- Gives grip between an AGV's steel deck and the steel racks it carries, up to 1,000 kg, with speed changes up to 2 m/s².
- Datum: deck centre, x across.
- Deck: 680 mm wide, 1,230 long in the middle, ends bowed to 1,385 mm radius, corners 12 mm.
- Open window: 230 mm, central.
- Locating cones: 34 mm, at x ±290; they stand in 36 mm holes in the rack.
- Screw wells: 26 mm at (±262, ±165); 20 mm at (±217, ±248) and (±183, ±312).
- Grease plugs: heads 22 mm wide, 1.6 high, at (±200, ±280).
- Lifting threads at (±250, ±390): the same plug heads, swapped for eye bolts with 30 mm collars.
- Plug heads must not touch a rack. All screws stay reachable.
- Oil and grease likely. 200 a year.

A stop at 2 m/s² asks for a friction of only 0.2 between rack and deck, which clean rubber gives easily and bare painted steel may not once it is oily. Oil on the mat can take rubber below 0.2 too, so it must be wiped off before a rack is carried; should a rack slip all the same, the cones in its 36 mm holes stop it within 2 mm. NBR stands oil and grease, so I take it over natural rubber.

The plug heads are 1.6 mm high, so a 2 mm sheet keeps them just below its face. It adds little height and hardly gives under a rack.

The mat follows the deck's outline and is cut from sheet in one piece, then bonded on. Every opening is cut out so that nothing has to be peeled for service: 35 mm round the cones, 26 mm at the grease plugs, and 31 mm at the lifting threads, so that an eye bolt's collar sits on steel and not on rubber. The screw wells are cut to the deck's own sizes.

CAD program (CadQuery, mm):

```python
"""Deck mat."""

import math
import cadquery as cq

SCREW_X = 200
SCREW_Y = 280
ROD_X = 262
ROD_Y = 165
TIE_R = 36
TIE_WELL = 20
MAT_T = 2
DECK_HALF = 340
DECK_IN = 35
DECK_R = 12
DECK_HOLE = 230
LOCATOR_X = 290
LOCATOR_D = 34
LIFTING_EYES = [(x, y) for x in (-250, 250) for y in (-390, 390)]  # shut by sealing plugs when not in use
ROD_WELL = 26  # the larger screw wells, and the openings round the grease plugs
HALF_L = 650
BOW_R = 1420
CORNERS = [(1, -1), (-1, -1), (-1, 1), (1, 1)]


def plan(inset, half):
    """The outline from above: straight sides and bowed ends."""
    end = HALF_L - inset
    side = math.sqrt((BOW_R - inset) ** 2 - half**2) - (BOW_R - HALF_L)
    return (
        cq.Workplane("XY")
        .moveTo(half, -side)
        .lineTo(half, side)
        .threePointArc((0, end), (-half, side))
        .lineTo(-half, -side)
        .threePointArc((0, -end), (half, -side))
        .close()
    )


SCREWS = [(sx * SCREW_X, sy * SCREW_Y) for sx, sy in CORNERS]
RODS = [(sx * ROD_X, sy * ROD_Y) for sx, sy in CORNERS]
TIES = [-TIE_R, TIE_R]  # the two 20 mm wells, seen from the grease plug between them
LOCATORS = [(s * LOCATOR_X, 0) for s in (1, -1)]
POSTS = [(x, y, math.atan2(v - y, u - x)) for (x, y), (u, v) in zip(SCREWS, RODS)]  # each grease plug, with the direction toward the nearest 26 mm screw well
DECK_TIES = [(x + r * math.cos(a), y + r * math.sin(a)) for x, y, a in POSTS for r in TIES]

result = (
    plan(DECK_IN, DECK_HALF)
    .extrude(MAT_T)
    .edges("|Z")
    .fillet(DECK_R)
    .faces(">Z")
    .workplane(origin=(0, 0, 0))
    .pushPoints([(0, 0)])
    .hole(DECK_HOLE)
    .pushPoints(LOCATORS)
    .hole(LOCATOR_D + 1)
    .pushPoints(RODS + SCREWS)
    .hole(ROD_WELL)
    .pushPoints(DECK_TIES)
    .hole(TIE_WELL)
    .pushPoints(LIFTING_EYES)
    .hole(31)  # for the collars of DIN 580 eye bolts
)
```
